Design the piece that ties a ball nut to the vertical slide of a dispensing head.

The datum is the screw's axis, with the slide in front.
- Slide: 8 mm aluminium plate, its flat back 19 mm ahead of the axis, reachable from its front for screws.
- Ball nut: body 24 mm in diameter and 30 mm long, pointing down. Its flange above has four M4 clearance holes on a 32 mm circle.
- Rubber stops, 24 mm across, meet the nut at both ends of the stroke. Nothing may stick out below the nut's body.
- A fixed base plate lies 19.5 mm behind the axis. A rib on the slide's back, which carries the guide blocks, runs 30.5 mm to the left. The slide ends 32 mm to the right.
- Thrust: 180 N steady, 540 N at peak, both ways.
- 150 a year.

The thrust acts 19 mm behind the slide, so this is a short bracket in bending, and the nut's bore has to stand parallel to the slide. A solid block of 6061, milled and bored in one clamping and then faced, gives both.

It is 52 mm wide, 36.5 mm deep and 30 mm high. The height equals the nut's body, so the two end flush below and the stop meets the nut. The depth leaves 2 mm to the fixed base. The width leaves 4.5 mm to the slide's rib.

The flange is held by four M4 threads from above. Four more in the front face, 40 mm apart across and 16 mm in height, take the slide's screws clear of the 24 mm bore. At 540 N the moment is 540 x 19 = 10.3 N m. About the lower edge, that pulls each upper screw with some 200 N, which is little for an M4.

CAD program (CadQuery, mm):

```python
"""Nut block. The screw's axis stands at x = 20, y = 19, and the block reaches from z = 1412 to 1442."""

import math
import cadquery as cq

SIDES = (-1, 1)
PITCH = {3: 0.5, 4: 0.7, 5: 0.8, 6: 1, 8: 1.25, 16: 2}
LEAD_IN = 0.5
MODULE = 40
CARRIAGE_TOP = 51
BEAM_Y = 270
BEAM_BACK = BEAM_Y + MODULE / 2
Z_BASE_Y = BEAM_BACK - CARRIAGE_TOP
Z_SINK = 1.5
Z_SEAT = Z_BASE_Y - 10
Z_FACE = Z_SEAT - Z_SINK
SCREW_X = 20
SCREW_Y = 208
NUT_D = 24
NUT_CIRCLE = 32
NUT_ENDS = (1412, 1442)
SLIDE_Y = 189
NUT_BLOCK_W, SLIDE_SCREWS = 52, [(SCREW_X + x, sum(NUT_ENDS) / 2 + z) for x in (-20, 20) for z in (-8, 8)]


def tapped(body, face, points, m, depth):
    """Blind threads; the tap drill goes three pitches deeper."""
    body = body.copyWorkplane(face).pushPoints(points).hole(m, depth)
    drill = round(m - PITCH[m], 1)
    return body.copyWorkplane(face).pushPoints(points).hole(drill, depth + 3 * PITCH[m])


def square(side):
    return [(a * side / 2, b * side / 2) for a in SIDES for b in SIDES]


def bolt_circle(d):
    return square(d / math.sqrt(2))


screw_y = SCREW_Y - SLIDE_Y
top = cq.Workplane("XY", origin=(SCREW_X, screw_y, NUT_ENDS[1]))
front = cq.Workplane("XZ")

# joins the ball nut to the slide; its front lies on y = 0
body = (
    cq.Workplane("XY", origin=(SCREW_X, 0, NUT_ENDS[0]))
    .box(NUT_BLOCK_W, Z_FACE - SLIDE_Y - 2, NUT_ENDS[1] - NUT_ENDS[0], centered=(True, False, False))
    .copyWorkplane(top)
    .hole(NUT_D)
    .faces(">Z")
    .edges("%CIRCLE")
    .chamfer(LEAD_IN)
)
body = tapped(body, top, bolt_circle(NUT_CIRCLE), 4, 11)
body = tapped(body, front, SLIDE_SCREWS, 4, 10)

result = body
```
